Each tooth of a three-phase motor carries one coil: 12 per motor, 144,000 a year, all wound by machine. A phase needs 64 turns in series from two coils, with two such paths side by side. One coil therefore sees 9.7 A continuously and 29 A in bursts.

Zero height is the front face of the tooth's steel, and radii are from the motor axis. The steel is 84 mm long and 14 mm wide, with 0.25 mm film on each flank. Plastic caps give a rounded nose, 3 mm in radius and 6 mm high, at each end, and walls at radii of 51 and 73 mm. The next tooth stands 30 degrees away with an identical coil. Both wire ends must stand upright at the rear to a height of 112.3 mm, 75.9 mm out from the axis, 8.3 mm to one side of the centre line and 13.8 mm to the other.

Two coils in series must give 64 turns, so each has 32. I take 2 mm enamelled copper, 2.06 mm over the enamel: 9.7 A / 3.14 mm² is 3.1 A/mm², and 9.2 A/mm² in bursts.

The turns lie in four layers of 19, 17, 14 and 14 straight runs. Within the slot each layer rests in the furrows of the one below, so layers are only 1.83 mm apart. The upper layers start farther out, where the gap between teeth is wider, and over 1 mm stays free to the next coil. Over the caps the layers cross and need 2.25 mm each.

An even number of layers brings both ends out at the outer wall. There each steps outward by 4.2 mm, in bends of 2 mm radius, and rises straight to its joint.

CAD program (FreeCAD, mm):

```python
"""Coil. Four layers of enamelled wire; z = 0 is the front of the stack, and both tails stand out at the rear."""

import math
import FreeCAD as App
import Part
from FreeCAD import Vector

STACK_AT = 36
STACK_L = 84
STACK_END = STACK_AT + STACK_L
TOOTH_W = 14
LINER_T = 0.25
END_CAP_FOOT = 3
END_CAP_H = 15
NOSE_R = 3
WIRE_D, ENAMEL, WIRE_PITCH, WIRE_FIRST, WIRE_SWERVE = 2, 0.03, 2.15, 71.7, 0.2
WIRE_R, LAYER_PITCH, CROSSING_PITCH = WIRE_D / 2 + ENAMEL, 0.85 * WIRE_PITCH, 2.25  # in the slot each layer lies in the furrows of the one below
COIL_LEGS = (19, 17, 14, 14)  # straight runs in each layer: 32 turns, 46 % of the bare slot in copper
TAIL_JOG, TAIL_BEND, TAIL_RISE = 4.2, 2, 5  # both tails step out through slots in the end cap
CARRIER_AT = STACK_END + END_CAP_H
CARRIER_T = 2
BAR_AT = CARRIER_AT + CARRIER_T
TANG_H = 11.3
TAIL_END = BAR_AT + TANG_H


def coil_legs():
    """Where each straight run of a coil lies beside the tooth, in winding order; z is its layer."""
    legs, x = [], WIRE_FIRST + WIRE_PITCH
    for layer, count in enumerate(COIL_LEGS):
        for k in range(count):
            x += (-1) ** (layer + 1) * (WIRE_PITCH / 2 if k else WIRE_PITCH)
            legs.append(Vector(x, (-1) ** len(legs) * (TOOTH_W / 2 + LINER_T + WIRE_R + layer * LAYER_PITCH), layer))
    return legs


def coil_corners():
    """The wire's square corners from tip to tip, each with its radius and the way that the winder traverses in it; the layers cross over the end caps."""
    legs = coil_legs()
    jog = ((0, STACK_L + TAIL_RISE), (TAIL_JOG, STACK_L + TAIL_RISE), (TAIL_JOG, TAIL_END - STACK_AT))
    first, last = ([(Vector(leg.x + out, leg.y, z), TAIL_BEND, Vector()) for out, z in jog] for leg in (legs[0], legs[-1]))
    turns = []
    for k, pair in enumerate(zip(legs, legs[1:])):
        height, step = END_CAP_FOOT + NOSE_R + WIRE_R + pair[1].z * CROSSING_PITCH, math.copysign(WIRE_PITCH / 4, pair[1].x - pair[0].x)
        for leg, x, traverse in zip(pair, (pair[0].x, pair[0].x + step), (step, pair[1].x - pair[0].x - step)):
            turns.append((Vector(x, leg.y, STACK_L + height if k % 2 else -height), NOSE_R + WIRE_R + leg.z * LAYER_PITCH, Vector(traverse, 0, 0)))
    return first[::-1] + turns + last


def coil_runs():
    """From each corner to the next."""
    way = coil_corners()
    return [after - corner - traverse for (corner, _, traverse), (after, _, _) in zip(way, way[1:])]


def tangent_arc(start, tangent, end):
    """The arc that leaves start along the unit vector tangent and reaches end."""
    chord = end - start
    along = chord / chord.Length
    cosine = tangent.dot(along)
    rise = (tangent - along * cosine) * (chord.Length / 2 / (1 + cosine))
    return Part.Arc(start, (start + end) / 2 + rise, end).toShape()


way, headings = coil_corners(), [run.normalize() for run in coil_runs()]
start, wire = way[0][0], []
for (corner, radius, traverse), inward, onward in zip(way[1:], headings, headings[1:]):
    swerve = WIRE_SWERVE if traverse.Length else 0
    first, middle, last = corner - inward * (radius + swerve), corner + traverse / 2, corner + traverse + onward * (radius + swerve)
    ends = [tip + (middle - tip).normalize() * swerve for tip in (first, last) if swerve] + [last + onward * swerve]
    bend = first - inward * swerve
    wire.append(Part.LineSegment(start, bend).toShape())
    start, tangent = bend, inward
    for end in ends:
        arc = tangent_arc(start, tangent, end)
        wire.append(arc)
        start, tangent = end, arc.tangentAt(arc.LastParameter)
wire.append(Part.LineSegment(start, way[-1][0]).toShape())

section = Part.Wire([Part.Circle(way[0][0], Vector(0, 0, 1), WIRE_R).toShape()])
coil = Part.Wire(wire).makePipeShell([section], True, False)

result = coil
Part.show(result)
```
